A drone's flight electronics, five cased units of 310 g in all, need a flat base inside its nose box, 1,000 a year; with x measured from the aircraft's middle (nose negative) and y from its centre line, the base rests on four moulded posts at x -218 and -120, y ±104, and is held by 4.2 mm screws. The largest unit is 48 x 72 mm, and together they occupy x -222 to -116 and y -98 to 98, taped down on foam, while bundles of leads pass down through 20 mm holes in the floor below at x -182, y ±56. A bar crosses the box in front at x -228, its rear wall is at x -104, and rails limit the width to y ±138; the air inside may be damp.

The units are light and taped on, so a plain flat sheet will do. I make it 114 x 224 mm, from x -226 to -112 and y ±112: that holds all five units, covers the posts, and stays 2 mm clear of the bar in front.

Aluminium 5052 of 1.5 mm weighs about 100 g and is supported near all four corners. The screw holes are 4.5 mm, which leaves some play for the moulded posts' positions. Two 20 mm holes stand right over those in the floor, so that the leads drop straight through. Bare edges of 1.5 mm sheet can chafe the leads as the drone shakes, so these are rounded by 0.5 mm on both faces, ahead of anodising. Each bundle also needs a braided sleeve where it passes: I ask the wiring's designer for one 30 mm long and at most 18 mm across, tied to the leads with half its length above the sheet. The corners are rounded to 6 mm.

Everything lies in one plane, so a laser cuts it complete but for those rounded edges, and a changed electronics layout costs only a new cutting file. Anodising protects it from damp.

The model, in CadQuery:

```python
"""Deck."""

import cadquery as cq

DECK = (-226, -112, 112)
DECK_T = 1.5
DECK_POSTS = [(x, y) for x in (-218, -120) for y in (-104, 104)]
LEAD_HOLE = (-182, 56)
LEAD_HOLE_D = 20
LEAD_HOLE_ROUND = 0.5  # on both faces, so that the edges don't chafe the leads
SIDES = (-1, 1)


def make_deck():
    """Carries the flight electronics."""
    return (
        cq.Workplane("XY")
        .moveTo((DECK[0] + DECK[1]) / 2, 0)
        .rect(DECK[1] - DECK[0], 2 * DECK[2])
        .extrude(DECK_T)
        .edges("|Z")
        .fillet(6)
        .faces(">Z")
        .workplane(origin=(0, 0, 0))
        .pushPoints(DECK_POSTS)
        .hole(2 * 2.25)
        .pushPoints([(LEAD_HOLE[0], side * LEAD_HOLE[1]) for side in SIDES])
        .hole(LEAD_HOLE_D)
        # The lead holes' four edges are the largest circles
        .edges("%CIRCLE")
        .edges(cq.selectors.RadiusNthSelector(-1))
        .fillet(LEAD_HOLE_ROUND)
    )


result = make_deck()
```
